- Closes the rear of a robot arm's joint, in full view of party guests, and keeps out dust and spilled drinks.
- Mates with a round aluminium housing, 116 mm outside. Depths count inward from its end face.
- Housing bore 108.5 mm, opened to 110.7 mm for the first 2 mm, where an O-ring of 108 × 1.5 mm lies.
- A groove of 109.5 mm diameter runs round the bore from 9.3 to 12.5 mm deep.
- Within a 102 mm circle the electronics' leads come up almost to the end face: nothing may reach in there.
- Staff must get it off quickly with a screwdriver, to reach a brake release button, and push it back by hand.
- No load but knocks.
- Yearly need: 900.

Quick removal rules out screws, and the groove in the housing offers a snap. Snap tabs, a sealing land and a smooth face in one piece call for moulding, and 900 a year pay for a small mould. PC-ABS is tough enough for knocks and bends without cracking.

The lid is 3 mm thick with a 3.5 mm rounded rim, flush with the 116 mm housing. Behind it a land of 108.3 mm carries the O-ring: the gap to 110.7 mm is 1.2 mm, which squeezes the 1.5 mm cord by 20%.

Four tabs, 12 mm wide and about 1 mm thick, reach into the groove, outside the circle that the leads need. Their barbs overlap the bore by 0.35 mm. Over 6.7 mm of free length that strains the root by 1.5 × 1.05 × 0.35 / 6.7² = 1.2%. The barbs' backs slope at 45 degrees, so they let go when a screwdriver levers in the notch at the rim.

The model, in FreeCAD:

```python
"""Large cap. z = 0 is its outside face; its ledge meets the housing's end face at z = 4, and the brief's depths run on from there toward +z."""

import math
import FreeCAD as App
import Part
from FreeCAD import Vector


class Large:
    """Sizes of the base, shoulder and elbow joints. The joint's own z, not the cap's, runs along the axis toward the output, from the port's axis; the port points to +x."""
    D, WALL = 116, 4
    CAP_T, CAP_R, CAP_FLOOR = 4, 3.5, 3


CAP_LAND = 3
CAP_WALL = 1.6
TAB_L, TAB_W, TAB_T, TAB_CATCH, TAB_BARB = 12, 12, 1, 9.3, 0.35  # four snap tabs, from the cap's ledge
PRY_ANGLE, PRY = 45, (3, 8, 0.8)  # notch for levering a cap off, midway between two tabs; the cap is fitted with it toward the port
ORIGIN, AXIS = Vector(0, 0, 0), Vector(0, 0, 1)


def polar(r, angle, z=0):
    return Vector(r * math.cos(math.radians(angle)), r * math.sin(math.radians(angle)), z)


def half_section(points):
    """A lathe outline in the XZ plane, from rows of diameter and z."""
    outline = [Vector(d / 2, 0, z) for d, z in points]
    return Part.Face(Part.makePolygon(outline + outline[:1]))


def cap_bore(j):
    return j.D - 2 * j.WALL + 0.5


def pry_notch(j):
    length, width, depth = PRY
    notch = Part.makeBox(length, width, depth, Vector(-length / 2, -width / 2, -depth))
    notch.Placement = App.Placement(polar(j.D / 2, PRY_ANGLE, j.CAP_T), App.Rotation(AXIS, PRY_ANGLE))
    return notch


def square(x, side, z):
    h = side / 2
    return Part.makePolygon([Vector(x - h, -h, z), Vector(x + h, -h, z), Vector(x + h, h, z), Vector(x - h, h, z), Vector(x - h, -h, z)])


def circles_at(shape, z):
    return [e for e in shape.Edges if isinstance(e.Curve, Part.Circle) and abs(e.CenterOfMass.z - z) < 1e-4]


j = Large

land, z, notch = cap_bore(j) - 0.2, j.CAP_T, pry_notch(j)
tab, barb, bore, catch = land - 0.1, cap_bore(j) + 2 * TAB_BARB, land - 2 * CAP_WALL, z + TAB_CATCH - 0.1
peak = catch + (barb - tab) / 2

# a quarter ring about +x, trimmed to one tab with drafted sides
section = half_section([(tab, z + CAP_LAND), (tab, catch), (barb, peak), (barb, peak + 0.3), (tab - 0.2, z + TAB_L), (tab - 2 * TAB_T + 0.1, z + TAB_L), (tab - 2 * TAB_T - 0.1, z + CAP_LAND)])
ring = section.rotated(ORIGIN, AXIS, -45).revolve(ORIGIN, AXIS, 90)
top_w = TAB_W - 2 * TAB_L * math.tan(math.radians(1))
block = Part.makeLoft([square(tab / 2, TAB_W, z + CAP_LAND), square(tab / 2, top_w, z + CAP_LAND + TAB_L)], True, True)
snap = ring.common(block)
tabs = [snap.rotated(ORIGIN, AXIS, angle) for angle in (0, 90, 180, 270)]

lid = half_section([(0, 0), (j.D - 0.1, 0), (j.D, z), (land + 0.06, z), (land - 0.02, z + CAP_LAND), (bore + 0.1, z + CAP_LAND), (bore, j.CAP_FLOOR), (0, j.CAP_FLOOR)]).revolve(ORIGIN, AXIS, 360)
lid = lid.makeFillet(CAP_WALL / 2, circles_at(lid, j.CAP_FLOOR))
lid = lid.makeFillet(j.CAP_R, circles_at(lid, 0))
lid = lid.multiFuse(tabs).removeSplitter()
lid = lid.cut(notch)

result = lid
Part.show(result)
```
